In our coating chamber a small gear motor hangs shaft down and spins the sample's holder at up to 12 rpm. I need the piece between them.

The holder is a stainless disc 3 mm thick with a Ø8 hole, and the two stay together for good. Take its top as z=0. The motor's face is at z12.5. Its shaft is Ø3 and reaches down to z3.5, with a flat 1 mm from the axis between z3.5 and z10.5.

Holder and sample hang on this piece with about 4 N, and the motor gives 0.1 N m. Users take the holder off the motor to clean it. Everything sits in vacuum at 1e-5 mbar near plasma, so there must be no pockets that hold air. We need 30 a year.

The hub is turned from 304, the holder's own kind of metal, so the two can be welded and then polished together. A Ø7.96 spigot, 3 mm long, centres it in the holder's hole for the weld.

The body is Ø12 and 12 mm high. That stops 0.5 mm short of the motor's face, so nothing rubs, and it grips 8.5 mm of the shaft.

The Ø3 bore is reamed, because any play there shows as wobble at the holder's rim. It runs right through the spigot, so no air is trapped under the shaft's end.

One M3 screw from the side, at z8, presses on the shaft's flat. It takes the torque and carries the 4 N, and loosening it frees the holder for cleaning. The wall there is 4.5 mm, which gives the screw nine turns of thread.

The part in CadQuery (millimetres):

```python
"""Holder hub."""

import cadquery as cq

SPIN_SHAFT = 3
SPIN_HUB_D = 12
SPIN_HUB_L = 12
SPIN_SPIGOT = 8
HOLDER_T = 3
LEFT = (-1, 0, 0)

hub = (
    cq.Workplane("XY")
    .circle(SPIN_HUB_D / 2)
    .extrude(SPIN_HUB_L)
)
spigot = (
    cq.Workplane("XY")
    .circle((SPIN_SPIGOT - 0.04) / 2)
    .extrude(-HOLDER_T)  # welded into the holder
)
hub = hub.union(spigot).faces(">Z").workplane().hole(SPIN_SHAFT)

cross_hole = (
    cq.Workplane(cq.Plane(origin=(0, 0, SPIN_HUB_L - 4), xDir=(0, 0, -1), normal=LEFT))
    .circle(3 / 2)
    .extrude(SPIN_HUB_D)
)

result = hub.cut(cross_hole)
```
